Where a motor's feedback wires pass through the encoder cover, water and oil must stay out. A seal is needed between the flat cover and a plastic hood.

Coordinates start midway between the hood's two M2.5 screws, which stand at y ±9; x points rearward.

- Recess in the hood: 1.2 mm deep once the hood is screwed down. Its corners are at (−10.9, ±5.5), (−3.2, ±11.0), (−3.2, ±8.3) and (3.9, ±8.3). Above its middle the hood is hollow and filled with resin, which seals the bush to the hood and ends 1.5 mm above the cover. Outside the bush's shoulder, some 78 mm² of the recess lie under this resin.
- Wire slot: 8.6 mm along y by 4.2 mm, round-ended, centred at x −1.4. A bush 8.4 by 4.0 mm passes through it, and its shoulder presses on a band 1.6 mm wide round the slot.
- The two M2.5 screws must not touch the seal.
- Splash water and oil mist, up to about 100 °C.
- 20,000 a year.

Both faces are flat and the outline is simple, so the gasket is cut from nitrile sheet on a steel-rule die; a mould would add nothing. Nitrile resists the oil.

The sheet is 1.5 mm thick. Closing the hood to 1.2 mm squeezes it, under the bush, by 20 %, whatever the screws' torque.

The gasket is a round-ended band 2 mm wide round the slot, 12.6 by 8.2 mm outside. With an outline that followed the recess, and narrowed to 14.9 mm between the screws, the hood couldn't close that far. Rubber gives way sideways but keeps its volume, and such a gasket's 294 mm³ (196 mm² by 1.5 mm) would find only about 281 mm³ of room: 258 in the recess round the bush, and 23 more under the resin. Its edge would be at y 7.45, while the screw's shank begins at 7.75. That gap would last only until the rubber was squeezed: the 3.15 mm beside the slot would then widen by about 0.8 mm, the bush leaves room for only 0.1 mm of it, and the edge would meet the screws.

The opening matches the slot. The band covers the 1.6 mm that the bush presses, with 0.4 mm to spare, and the bush keeps it in place. Its 85 mm³ of rubber have ample room, and even spread by 0.5 mm it stays about 1 mm clear of the screws.

CAD program (build123d, mm):

```python
"""Encoder gasket."""

from build123d import *

GASKET_T = 1.5
GASKET_W = 2  # the bush presses 1.6 of it; the rest of the recess is room to spread
FEEDBACK_AT = 71.3
LEAD_SLOT = (8.6, 4.2)
FEEDBACK_SLOT_AT = 69.9
BUSH_X = FEEDBACK_SLOT_AT - FEEDBACK_AT


def slot_outline(x=0, wider=0):
    with BuildSketch() as slot:
        with Locations((x, 0)):
            SlotOverall(*(size + 2 * wider for size in LEAD_SLOT), rotation=90)
    return slot.sketch


with BuildPart() as gasket:
    with BuildSketch():
        add(slot_outline(BUSH_X, GASKET_W))
        add(slot_outline(BUSH_X), mode=Mode.SUBTRACT)
    extrude(amount=GASKET_T)

result = gasket.part
```
